Design the lift-off tank of a fogging robot: 16 L of disinfectant, 200 a year. Datum is its seat plane, on the robot's axis.

It seats on a flat gasket, radius 148 to 173 mm, inside a rim of 187 mm radius. A soft seal touches its underside at 139 to 147 mm. Below lies an open basin of 135 mm radius, its edge 6 mm under the datum. Four 20 mm discs, centred 42 mm off axis, throw mist upward. An air tube, 36 mm across, rises to +25 mm.

The mist must pass up through the tank into a pipe socket, whose 81.8 mm spigot enters 22 mm from above. Liquid leaves only through a neck with a 49.8 mm spigot, 92 mm off axis, its flange at -15 mm; no air may enter elsewhere.

Its underside must also press down a switch plunger, 6 mm across and 162 mm off axis, which springs up to +4 mm when free and then cuts the mist. It should seat at almost any turn. Height limit is 290 mm. One hand lifts by the socket; the other needs a hold low down.

This is a closed vessel with a passage through its middle. Rotational moulding makes that in one piece, without a seam, and its tool suits 200 a year. HDPE resists disinfectant and can be welded to neck and socket.

The tank has a radius of 178 mm, is 257 mm high above the seat and has 4 mm walls. Its floor steps down 15 mm at 133 mm radius, which centres it in the basin.

A mist chamber of 112 mm radius rises from below to +235 mm and opens into an 82 mm duct. One side is cut flat, 53 mm off axis, to make room for the neck's 50 mm hole. The discs reach out to 42 + 10 = 52 mm, so at any turn they lie under the chamber's mouth. Its walls have 2 degrees of draft. About 16.5 L remain round it.

A recess under the edge, 100 mm wide and 25 mm high and deep, takes the second hand. It starts 153 mm off axis, so it must not be set over the switch plunger at 162 mm: the mist would stay off. Every other turn will do. The top is slightly crowned.

The model, in build123d:

```python
"""Tank."""

import functools
from build123d import *

HOUSING_TOP = 632
BASIN_R = 135
GASKET_T = 3
BAFFLE_R = 92
TANK_R, TANK_Z, TANK_TOP, TANK_CROWN, TANK_EDGE = 178, HOUSING_TOP + GASKET_T, 892, 3, 10
TANK_WALL, TANK_STEP, TANK_ROUND, DUCT_R = 4, 15, 6, 41
DOME_R, DOME_FLAT, DOME_H, DOME_CORNER, TANK_DRAFT = 112, 53, 250, 20, 2  # the mist chamber leaves room for 16 L, 16.5 to the brim
GRIP_R, GRIP_W, GRIP_H, GRIP_CORNER, GRIP_EDGE = 153, 100, 25, 15, 5  # hand recess under the tank's edge
NECK_SPIGOT = 50
SOCKET_R = 47.5


def tank_hollow(plan, z, height, inset):
    """A drafted core of the tank's mould that rises from a face at z, grown by the inset."""
    with BuildPart() as core:
        with BuildSketch(Plane.XY.offset(z - 1)):
            add(plan)
            if inset:
                offset(amount=inset)
        extrude(amount=height + 1 + inset, taper=TANK_DRAFT)
        fillet(core.faces().sort_by(Axis.Z)[-1].edges(), TANK_ROUND + inset)
    return core.part


@functools.cache
def tank_body(inset):
    """The tank's outside, or with an inset the room in it."""
    height, spigot = TANK_TOP - TANK_Z, BASIN_R - 2
    corners = [(DUCT_R, height), (SOCKET_R + 12, height), (TANK_R, height - TANK_CROWN), (TANK_R, 0), (spigot, 0), (spigot - 2, -TANK_STEP), (DUCT_R + 5, -TANK_STEP)]
    with BuildSketch() as dome:
        Circle(DOME_R)
        split(bisect_by=Plane.YZ.offset(DOME_FLAT), keep=Keep.BOTTOM)
        fillet(dome.vertices().group_by(Axis.X)[-1], DOME_CORNER)
    with BuildSketch() as grip:
        with Locations((GRIP_R, 0)):
            RectangleRounded(GRIP_W, GRIP_W, GRIP_CORNER, align=(Align.MIN, Align.CENTER))
    with BuildPart() as body:
        with BuildSketch(Plane.XZ) as section:
            Polygon(*corners[::-1], align=None)
            for corner, radius in zip(corners, (4.5, 400, TANK_EDGE, TANK_ROUND, 3, TANK_ROUND)):
                fillet(section.vertices().sort_by_distance((*corner, 0))[0], radius)
            if inset:
                offset(amount=-inset)
        revolve(axis=Axis.Z)
        add(tank_hollow(dome.sketch, -TANK_STEP, DOME_H, inset), mode=Mode.SUBTRACT)
        fillet(body.edges(Select.NEW), TANK_ROUND - inset)
        add(tank_hollow(grip.sketch, 0, GRIP_H, inset), mode=Mode.SUBTRACT)
        fillet(body.edges(Select.NEW), GRIP_EDGE - inset)
    return body.part


with BuildPart() as tank:
    add(tank_body(0))
    add(tank_body(TANK_WALL), mode=Mode.SUBTRACT)
    with Locations((BAFFLE_R, 0, -TANK_STEP)):
        Cylinder(NECK_SPIGOT / 2, 4 * TANK_WALL, mode=Mode.SUBTRACT)

result = tank.part
```
